One jaw of a two-jaw air gripper; 800 a year. Datum: the body's front face on the piston's axis, jaw closed. It slides 5 mm outward.

- Two cheeks, 13 mm apart, reach 14 mm ahead and 30.5 mm out. Each has a groove 2.975 mm wide and 1.8 deep, centred 3.5 mm ahead, ending 29.6 mm out.
- A 6 mm roller, 6 long, on a 3 × 12 mm pin sits 2.5 mm behind the face and 7 mm out. It runs in a 6 mm thick yoke, whose 45 degree front flank passes 6.3 mm from the roller's centre. On the axis the yoke has an upright spine, 5.94 mm wide and 19 high; its front end lies 5.6 mm behind the face and comes 5 mm forward as the jaw opens.
- The body leaves room 7 mm back, 17.5 mm out and 13 mm high.
- The finger holds 35 mm wide parts, 25 mm deep, and takes tools on two M5 screws 13 mm apart.
- A proximity switch beside the head needs a target.

Grip: 120 N, 36.5 mm ahead. Greased, some dust.

The grip acts 33 mm ahead of the grooves, so the guide surfaces decide this part. It is milled from 16MnCr5 and case-hardened along its ribs, which are then ground; threads and pin holes stay soft.

Each rib is 2.94 mm wide with 22 mm of straight flank, as long as the groove allows with 5 mm of travel and 0.6 mm spare. Its play is 0.035 mm.

The fork's slot is 6.4 mm, leaving two 3.05 mm plates for the pressed pin. The slot's floor runs at 45 degrees, 0.3 mm clear of the yoke.

The finger's inner face is 16 mm off the axis, so a pair closes to 32 mm and opens to 42. It ends 49 mm ahead and is 9 mm thick, for good M5 threads; bending at the shoulder is only about 10 MPa. The M5 holes are 30 and 43 mm ahead.

A 3 mm hole in the outer pocket, 8 mm deep, takes a pin as the switch's target.

The model, in CadQuery:

```python
"""Jaw. Slides between the cheeks with a rib in each, driven by the roller in its fork. Origin: on the piston's axis in the body's front face, with the jaw closed."""

from math import cos, radians, sin, tan
import cadquery as cq

PRESS = 0.01  # a dowel's hole is this much under size, and the m6 dowel is over size
EDGE = 0.2
LEAD_IN = 0.3
HARD_COAT = 0.025  # hard anodising of body and cheeks; half of it grows on each face, so it takes this much from a fit
GUIDE_PLAY = 0.035  # left in each guide after the coat
GUIDE_GAP = HARD_COAT + GUIDE_PLAY
STROKE = 5
HEAD_L = 61
CHANNEL = 13
GROOVE_X, GROOVE_W, GROOVE_DEPTH, GROOVE_L = 3.5, 3, 1.8, 59.2  # for the jaws' ribs
JAW_T, JAW_GAP, JAW_HEEL = 12.5, 0.3, 0.7
SHOULDER_X, TIP_X, TIP_BEVEL = 23, 49, 2.2
FINGER_Y, FINGER_T = 16, 9
ROOT_R = 0.5  # inside corners, for the quench
SLOPE_X, SLOPE_R, WEDGE = 13, 3.5, 45  # the jaw's inner face and the cams share one angle
FINGER_SCREW, FINGER_SCREW_X = (5, 8), (30, 43)  # the nearest stock length, which ends 1 short of flush
POCKET_W, POCKET_END, POCKET_DEPTH = 8, 14.5, 2
FLAG_D = 3
FLAG_X = 7
FLAG_PROUD = 4
FLAG_L = 12  # driven home to the flat floor of its hole
PIN_D = 3
PIN_X = -2.5
PIN_Y = 7
EYE_R = 3.5
EYE_ROOT_R = 1.6
FORK_W, FORK_SPARE = 6.4, 0.3
TOE_X, TOE_Y = 5.7, 0.5  # the fork's plates carry the ribs on to the middle of the head
END_SPARE = 0.6  # room beyond each end of the stroke, so that only the piston meets a stop
RIB_W, RIB_EDGE = GROOVE_W - GUIDE_GAP, 0.15
RIB_Z = CHANNEL / 2 + GROOVE_DEPTH - GUIDE_GAP / 2
RIB_END = GROOVE_L / 2 - STROKE - END_SPARE
YOKE_W = 31
CAM_W = 6
PRONG = 3.3
CAM = cq.Plane(
    origin=(PIN_X, PIN_Y, 0), xDir=(cos(radians(WEDGE)), -sin(radians(WEDGE)), 0), normal=(0, 0, 1)
)  # on the roller's centre with the jaw closed, X along the yoke's slot, ahead and toward the piston's axis


def near(x, y):
    return cq.selectors.NearestToPointSelector((x, y, 0))


outer, back = HEAD_L / 2, FINGER_Y + FINGER_T
eye = (PIN_X - EYE_R * sin(radians(WEDGE)), PIN_Y - EYE_R * cos(radians(WEDGE)))
toe = (eye[0] + (eye[1] - TOE_Y) / tan(radians(WEDGE)), TOE_Y)
instep = (TOE_X, FINGER_Y - (SLOPE_X - TOE_X) * tan(radians(WEDGE)))

blank = (
    cq.Workplane("XY")
    .workplane(offset=-JAW_T / 2)
    .moveTo(*eye)
    .lineTo(*toe)
    .lineTo(TOE_X, TOE_Y)
    .lineTo(*instep)
    .lineTo(SLOPE_X, FINGER_Y)
    .lineTo(TIP_X, FINGER_Y)
    .lineTo(TIP_X, back)
    .lineTo(SHOULDER_X, back)
    .lineTo(SHOULDER_X, outer)
    .lineTo(JAW_GAP, outer)
    .lineTo(JAW_GAP, PIN_Y + EYE_R)
    .lineTo(PIN_X, PIN_Y + EYE_R)
    .threePointArc((PIN_X - EYE_R, PIN_Y), eye)
    .close()
    .extrude(JAW_T)
    .edges(near(TIP_X, FINGER_Y)).chamfer(TIP_BEVEL)
    .edges(near(JAW_GAP, outer)).chamfer(JAW_HEEL)
    .edges(near(SLOPE_X, FINGER_Y) + near(*instep)).fillet(SLOPE_R)
    .edges(near(SHOULDER_X, back)).fillet(ROOT_R)
    .edges(near(JAW_GAP, PIN_Y + EYE_R)).fillet(EYE_ROOT_R)
)

# The part of the outline that lies too near the rib for a chamfer; its edges are only tumbled
jaw_toe = (
    cq.Workplane("XY")
    .box(TOE_X + 1, PIN_Y + EYE_R - 1, JAW_T, centered=(False, False, True))
    .intersect(blank)
)
jaw = blank.faces("|Z").edges().chamfer(EDGE).union(jaw_toe)

# Guide ribs: their flat flanks take the moment of the grip, and their tops run on the floors of the grooves
rib_left, rib_right = GROOVE_X - RIB_W / 2, GROOVE_X + RIB_W / 2
jaw_rib = (
    cq.Workplane("XY")
    .workplane(offset=-RIB_Z)
    .moveTo(rib_left, TOE_Y)
    .lineTo(rib_left, RIB_END - RIB_W / 2)
    .threePointArc((GROOVE_X, RIB_END), (rib_right, RIB_END - RIB_W / 2))
    .lineTo(rib_right, TOE_Y)
    .close()
    .extrude(2 * RIB_Z)
)
rib_roots = cq.selectors.BoxSelector(
    (rib_left - 0.1, 0, -JAW_T / 2 - 0.1),
    (rib_right + 0.1, RIB_END + 0.1, JAW_T / 2 + 0.1),
    boundingbox=True,
)
jaw = (
    jaw.union(jaw_rib)
    .edges(rib_roots).fillet(ROOT_R)
    .faces("<Z or >Z").edges().chamfer(RIB_EDGE)
)

# Fork over the yoke, its floor along the yoke's flank
fork = (
    cq.Workplane(CAM)
    .center(0, CAM_W / 2 + PRONG + FORK_SPARE - YOKE_W / 2)
    .box(YOKE_W, YOKE_W, FORK_W)
)
jaw = jaw.cut(fork)
for s in (1, -1):
    cheek = cq.Workplane(cq.Plane(origin=(PIN_X, PIN_Y, s * JAW_T / 2), xDir=(1, 0, 0), normal=(0, 0, s)))
    jaw = (
        jaw.copyWorkplane(cheek)
        .pushPoints([(0, 0)])
        .cskHole(PIN_D - PRESS, PIN_D - PRESS + 2 * LEAD_IN, 90, depth=JAW_T / 2)
    )

# Pocket, and the hole of its pin
pocket = (
    cq.Workplane("XZ", origin=(0, outer, 0))
    .slot2D(2 * POCKET_END, POCKET_W)
    .extrude(POCKET_DEPTH)
    .edges("<Y").fillet(ROOT_R)
)
jaw = (
    jaw.cut(pocket)
    .copyWorkplane(cq.Workplane("ZX", origin=(FLAG_X, outer - POCKET_DEPTH, 0)))
    .pushPoints([(0, 0)])
    .cskHole(FLAG_D, FLAG_D + 2 * LEAD_IN, 90, depth=FLAG_L - FLAG_PROUD)
)

# Threads for the gripping tools
jaw = (
    jaw.copyWorkplane(cq.Workplane("ZX", origin=(0, back, 0)))
    .pushPoints([(0, x) for x in FINGER_SCREW_X])
    .hole(FINGER_SCREW[0])
)

result = jaw
```
